A light mesh door for an animal run has a rail across its foot and another across its head. Lengths are from one end.
- Each rail runs between 20 mm corner cubes 492 mm apart, flush with them on all faces. The cubes' ribbed legs reach 36 mm into it and grip a square bore of 16.7 to 17.3 mm.
- A strip clamps the mesh to the rear face with 3.2 mm rivets at 56, 151, 246, 341 and 436 mm, 5 mm from the edge that faces the middle of the door.
- A 200 N push at a corner of the door puts an estimated 28 N m into the rail's ends.
- Rain and hosing reach it all year.
- Two a door, 1,000 a year; one part for both places is preferred.

One part can serve both places because the five rivet positions are symmetrical about mid length. Turned half round in the plane of the door, the foot rail becomes the head rail, with its holes still at the rear and towards the door's middle.

The cubes call for 20 mm outside and a 17 mm bore, which is stock 20 x 20 x 1.5 mm tube. In 6063-T6, even the full 28 N m acting at a rivet hole gives about 49 MPa, against a yield near 170 MPa. The tube is therefore not the weak point of the corner; the connector's grip is what needs testing.

It is sawn to 492 mm, drilled in a jig and anodised. The 3.3 mm holes go through the rear wall only, and the outer ones lie 20 mm beyond the connector legs, so the rivets have room to set.

The part in FreeCAD (millimetres):

```python
"""Door rail."""

import FreeCAD as App
import Part
from FreeCAD import Vector

TUBE = 20  # stock square tube, outside
WALL, EDGE_R = 1.5, 0.5
HALF = TUBE / 2
DOOR_W = 532
PITCH = 19
STRIP_ROW = 5
RIVET_HOLE = 3.3
RIVET_COUNT, RIVET_PITCH = 5, 5 * PITCH  # whole mesh cells apart
LENGTH = DOOR_W - 2 * TUBE

tube = Part.makeBox(LENGTH, TUBE, TUBE, Vector(0, -HALF, -HALF))
long_edges = [e for e in tube.Edges if abs(e.tangentAt(e.FirstParameter).x) > 0.9]
tube = tube.makeFillet(EDGE_R, long_edges)

inside = TUBE - 2 * WALL
bore = Part.makeBox(LENGTH, inside, inside, Vector(0, -inside / 2, -inside / 2))

# mesh rivets, through the rear wall only
rivets = []
for i in range(RIVET_COUNT):
    x = LENGTH / 2 + (i - (RIVET_COUNT - 1) / 2) * RIVET_PITCH
    rivets.append(
        Part.makeCylinder(
            RIVET_HOLE / 2, WALL, Vector(x, HALF, HALF - STRIP_ROW), Vector(0, -1, 0)
        )
    )

result = tube.cut(bore).cut(Part.makeCompound(rivets))
Part.show(result)
```
